This piece joins a drone's rotor motor to the moulded mount at the end of its arm. The rotor's axis is the datum, with x outward along the arm.

The motor stands on top. It has four M3 threads, right through its 4 mm foot, on a 25 mm circle at 45° to x, and cooling holes in its foot centred 17.5 mm out, on and across x. Its shaft end and a 9 mm bearing show at the middle of its underside and must stay free.

Below is the mount's flat deck, from x = -33 to 40 and 57 mm wide, with a 36 mm round window on the axis. Its four corners are cut off at 45°, so it has its full width only from x = -25 to 27. It takes 2.9 mm tapping screws at x = -22.5 and 24, y = ±23. A cap rises above the deck just behind x = -34.

Full thrust is 30 N upward, with 0.84 N m of torque. Outdoor use; 1,800 a year.

A flat plate does the whole job, so it is routed from 2 mm phenolic laminate with no tooling.

The motor's screws come up from below, with their heads inside the mount's window. M3 x 6 screws through 2 mm leave 4 mm in the motor, exactly its thread depth.

Thrust bends the plate between the motor screws, at y = ±8.8, and the deck screws, at ±23. That is 15 N x 14 mm = 210 N mm a side. With no help counted from the motor's foot, the same moment runs on between the motor screws. On the axis the shaft hole and two vents leave 66 - 11 - 2 x 8 = 39 mm of laminate there, so the stress is 210 / (39 x 2² / 6) = 8 MPa, and thickness is no concern.

An 11 mm hole clears the bearing and shaft end. Four 8 mm holes, 15 mm from the axis, overlap the motor's cooling holes and lie almost wholly over the window, so air can pass. The outline stays just inside the deck and stops at x = -31, short of the cap. Its corners are rounded to 4 mm.

CAD program (FreeCAD, mm):

```python
"""Motor plate."""

import math

import FreeCAD as App
import Part
from FreeCAD import Vector

DECK_SCREWS = [(x, y) for x in (-22.5, 24) for y in (-23, 23)]
MOTOR_PLATE_PLAN, MOTOR_PLATE_T = [(-31, 20), (-24, 28), (27, 28), (35, 17)], 2
SHAFT_HOLE = 11
MOTOR_VENT = (15, 8)  # under the motor's cooling holes
MOTOR_PCD = 25


def both_sides(half):
    return [*[(x, -y) for x, y in half], *reversed(half)]


def polar(radius, angle):
    return radius * math.cos(math.radians(angle)), radius * math.sin(math.radians(angle))


MOTOR_SCREWS = [polar(MOTOR_PCD / 2, 45 + 90 * k) for k in range(4)]

points = [Vector(x, y, 0) for x, y in both_sides(MOTOR_PLATE_PLAN)]
outline = Part.makePolygon(points + points[:1])
plate = Part.Face(outline).extrude(Vector(0, 0, MOTOR_PLATE_T))
corners = [e for e in plate.Edges if e.BoundBox.ZLength > MOTOR_PLATE_T / 2]
plate = plate.makeFillet(4, corners)

holes = [Part.makeCylinder(SHAFT_HOLE / 2, MOTOR_PLATE_T + 2, Vector(0, 0, -1))]
for k in range(4):
    x, y = polar(MOTOR_VENT[0], 90 * k)
    holes.append(Part.makeCylinder(MOTOR_VENT[1] / 2, MOTOR_PLATE_T + 2, Vector(x, y, -1)))
for x, y in [*MOTOR_SCREWS, *DECK_SCREWS]:
    holes.append(Part.makeCylinder(1.6, MOTOR_PLATE_T + 2, Vector(x, y, -1)))
plate = plate.cut(holes)

result = plate
Part.show(result)
```
